An outdoor robot has a removable plastic front hatch, held by only four screws. This part keeps rain out between the hatch and the metal frame behind it. 150 a year.

Datum: the middle of the horizontal knee line, where hatch and frame fold by 29.5° (outside radius 35 mm). Sizes run along the faces.

- Closed gap between hatch and frame: 4 mm, set by four spacers 10 mm across.
- Spacers at 150 mm either side, 241 above the knee and 18 below it.
- Frame opening, to be left free for a battery: 316 wide, from 41 below to 254 above. At the corners the frame's land reaches in to 141 from the middle, above 232 and below −10.
- A shoulder surrounds the hatch 173 from the middle and 269 above the knee. Run-off needs a channel at least 4 mm wide inside it.
- The hatch ends 49 below the knee.
- The hatch is 3 mm thick. Behind each of its four edges a plastic rib, 8 wide and 32 deep, is cemented on between the screws. The ribs' outer faces lie 155 from the middle, 252.5 above the knee and 37 below it.
- The hatch must not bow noticeably.

With four screws on a long plastic edge, solid rubber would push the hatch away between them. I use soft closed-cell foam, 6 mm thick, which the spacers let close to 4. A third of squeeze still seals where the hatch bows a little. At some 30 kPa, a ring 10 mm wide pushes with 0.3 N on each millimetre of edge. A bare 3 mm hatch would give way to that; with its ribs it bows by about 0.3 mm over the 300 between screws, which leaves 1.7 of the 2 mm of squeeze.

The ring is 10 mm wide at the sides and top, from the frame's opening out to 168 mm. That leaves a 5 mm channel to the shoulder, so roof water runs round the seal instead of standing against it. Along the bottom it is 8 mm wide and ends with the hatch.

At the corners it widens with the frame's land and surrounds each spacer with a 10.2 mm hole, so water that creeps in round a screw does not spread behind the hatch.

It is laser cut from flat sheet, which needs no tool, and laid round the knee when it is bonded. One closed ring has no joint to leak.

The part in OpenSCAD (millimetres):

```openscad
/*
Hatch gasket, in its place on the robot: z is up, the hatch faces -y, and the brief's datum lies at (0, -267.6, 250). The foam is drawn free, 6 thick.
*/

$fn = 96;

DRAFT = 1.5;
SKIRT_Z = 157;
NOSE_Y = -270;
KNEE_Z = 250;
KNEE_R = 35;
NOSE_LEAN = 31;
HATCH_T = 3;
HATCH_W = 344;
HATCH_LOW = 201;
HATCH_TOP = 268;
HATCH_R = 18;
HATCH_SCREW_X = 150;
HATCH_SCREW_UP = 241;
HATCH_SCREW_Z = 232;
FRAME_LAP = 8;
FRAME_W = 44;
SILL_Z = 209;
HATCH_FOAM = 6;
HATCH_SEAT = 4;
HATCH_GUTTER = 4;

KNEE_Y = NOSE_Y + (KNEE_Z - SKIRT_Z) * tan(DRAFT);
FRAME_IN = HATCH_T + HATCH_SEAT;
LUG_R = 4;
SCREW_D = 10.2;

// A rectangle between two heights, half wide to each side, with corners of radius r.
module band(half, low, top, r = 0) {
    offset(r = r) offset(delta = -r)
        translate([-half, low]) square([2 * half, top - low]);
}

// The window in the gasket, which leaves a lug at each screw.
module window() {
    half = HATCH_W / 2 + FRAME_LAP - FRAME_W / 2;
    top = HATCH_TOP + FRAME_LAP - FRAME_W / 2;
    low = SILL_Z - KNEE_Z;
    lug = HATCH_SCREW_X - 9;
    lug_top = HATCH_SCREW_UP - 9;
    lug_low = HATCH_SCREW_Z - KNEE_Z + 8;

    offset(r = -LUG_R) offset(delta = LUG_R) {
        band(lug, low, top, LUG_R);
        band(half, lug_low, lug_top, LUG_R);
        band(half, lug_low, lug_top / 2);  // the lower corners stay sharp
    }
}

// The gasket seen square to the hatch, with the knee at y = 0.
module hatch_border(grow) {
    difference() {
        band(HATCH_W / 2 + grow, HATCH_LOW - KNEE_Z - max(grow, 0),
             HATCH_TOP + grow, HATCH_R + grow);
        window();
        for (x = [-HATCH_SCREW_X, HATCH_SCREW_X], y = [HATCH_SCREW_UP, HATCH_SCREW_Z - KNEE_Z])
            translate([x, y]) circle(d = SCREW_D);
    }
}

// A bent sheet that lies inset under the nose, with the knee at the origin.
module nose_sheet(inset, t) {
    knee = KNEE_R * tan((NOSE_LEAN - DRAFT) / 2);
    up = [sin(NOSE_LEAN), cos(NOSE_LEAN)];
    down = [-sin(DRAFT), -cos(DRAFT)];
    centre = knee * up + KNEE_R * [cos(NOSE_LEAN), -sin(NOSE_LEAN)];

    module core() {
        polygon([centre, centre + 150 * down, centre + 400 * up]);
    }

    rotate([90, 0, 90])
        linear_extrude(HATCH_W, center = true)
            difference() {
                offset(r = KNEE_R - inset, $fn = 360) core();
                offset(r = KNEE_R - inset - t, $fn = 360) core();
            }
}

translate([0, KNEE_Y, KNEE_Z])
    intersection() {
        nose_sheet(FRAME_IN - HATCH_FOAM, HATCH_FOAM);
        union() {
            // above the knee
            rotate([90 - NOSE_LEAN, 0, 0])
                translate([0, 0, -12]) linear_extrude(12)
                    intersection() {
                        hatch_border(-HATCH_GUTTER);
                        band(HATCH_W, 0, 2 * HATCH_TOP);
                    }
            // below the knee
            rotate([90 - DRAFT, 0, 0])
                translate([0, 0, -12]) linear_extrude(12)
                    intersection() {
                        hatch_border(-HATCH_GUTTER);
                        band(HATCH_W, -HATCH_TOP, 0);
                    }
        }
    }
```
